- One of two identical pieces that together form the front wheel of a robotic mower.
- The wheel rolls on a fixed 6 mm steel pin, 29 above the ground.
- Fork cheeks stand 41.2 apart at the pin and close in to 40.5 at the bridge; the bridge is 34 above the pin's centre.
- The two pieces meet at the wheel's middle plane and must centre each other.
- The wheel swivels on the spot and should not dig into turf.
- Load 95 N on the whole wheel; 0.25 m/s.
- Runs unlubricated in wet grass and grit.
- 40,000 pieces a year.

A wheel that pivots on turf should touch it in the middle, without edges. I make it a ball of radius 29 with its sides cut flat, 40 wide, which leaves 0.6 to each cheek at the pin and 0.4 at the top of the flats, 21 above it.

Solid nylon of that thickness would sink and cool slowly. Each half is therefore a hollow PA6 shell with a 3 mm wall, open at the seam, and one simple mould makes both halves. They are welded together by ultrasound. Two flat faces would melt unevenly and not weld soundly, so the outer wall's seam, 2.2 wide, has a ridge to melt, 0.6 high and 0.7 wide at its foot. It runs along the half circle on the peg's side only, so that each piece's ridge meets a flat face on the other. It stops 0.2 short at each end, or the peg's play in its hole could set the ends of the two ridges on each other.

The ridge melts into a film of 0.7 × 0.6/2/2.2 = 0.1 at most. That takes 0.05 of the room at each cheek and leaves 0.33 at the top of the flats. A shear joint is stronger in nylon, but this weld carries little: the load at the seam, with the pin bearing near both faces, bends it with at most 95 × 40/4 = 950 N·mm, or 950/(π × 27.1² × 2.2) = 0.2 MPa. The halves must be welded dry, soon after moulding, as damp nylon foams in the weld.

A peg of 2.9 and a hole of 3.1 stand 14 each side of the axis. Turned to face each other, two equal pieces locate one another. A small chamfer round the seam keeps its edge out of the tread.

The hub runs directly on the pin. Its cored hole tapers from 6.7 at the seam to 6.2 outside, so the wheel bears near its two faces and stays steady. Even if only a quarter of the 40 mm bears, the pressure is 95/(6 × 10) = 1.6 MPa.

The model, in FreeCAD:

```python
"""Caster half. Half of the ball, on z = 0; a peg and a hole set the two halves to each other, and a ridge on the seam melts to weld them."""

import math
import FreeCAD as App
import Part
from FreeCAD import Vector

CASTER_R = 29
CASTER_W = 40
CASTER_PIN = 6


def slope(degrees):
    return math.tan(math.radians(degrees))


def turned(profile):
    """A profile (r, z) revolved about z."""
    points = [Vector(r, 0, z) for r, z in profile]
    face = Part.Face(Part.makePolygon(points + points[:1]))
    return face.revolve(Vector(0, 0, 0), Vector(0, 0, 1), 360)


def pins(places, d, z0, z1, draft):
    """A round boss or core pin at each place: d across at z0, narrowing toward z1 by the draft."""
    r1 = d / 2 - abs(z1 - z0) * slope(draft)
    return [Part.makeCone(d / 2, r1, abs(z1 - z0), Vector(x, y, z0), Vector(0, 0, z1 - z0)) for x, y in places]


def holes(places, d, mouth, floor):
    """A cored hole at each place: d across half-way down, with the least draft."""
    return pins(places, d + abs(floor - mouth) * slope(0.6), mouth, floor, 0.6)


half, wall = CASTER_W / 2, 3
seam = CASTER_R - (wall + 0.8) / 2  # the middle of the outer wall's face on z = 0

ball = Part.makeSphere(CASTER_R)
ball = ball.common(turned([(0, 0), (CASTER_R - 0.8, 0), (CASTER_R + 2, 2.8), (CASTER_R + 2, half), (0, half)]))
ball = ball.cut(Part.makeSphere(CASTER_R - wall).common(turned([(6, 0), (30, 0), (30, half - wall), (6.2, half - wall)])))

bosses = pins([(-14, 0), (14, 0)], 6, 0, half - 1, -1)
peg = Part.makeCylinder(2.9 / 2, 2.5, Vector(14, 0, -2.5))
ball = ball.multiFuse(bosses + [peg]).removeSplitter()

# The ridge that melts, on the peg's side only; it stops 0.2 short at each end, 0.4 from the other half's ridge
ridge = turned([(seam - 0.35, 0), (seam, -0.6), (seam + 0.35, 0)])
ridge = ridge.common(Part.makeBox(CASTER_R, 2 * CASTER_R, 2, Vector(0.2, -CASTER_R, -1)))
ball = ball.fuse(ridge).removeSplitter()

for hole in holes([(0, 0)], CASTER_PIN + 0.45, 0, half) + pins([(-14, 0)], 3.1, 0, half - wall, 0.6) + holes([(14, 0)], 2.6, half, 2.5):
    ball = ball.cut(hole)

result = ball.removeSplitter()
Part.show(result)
```
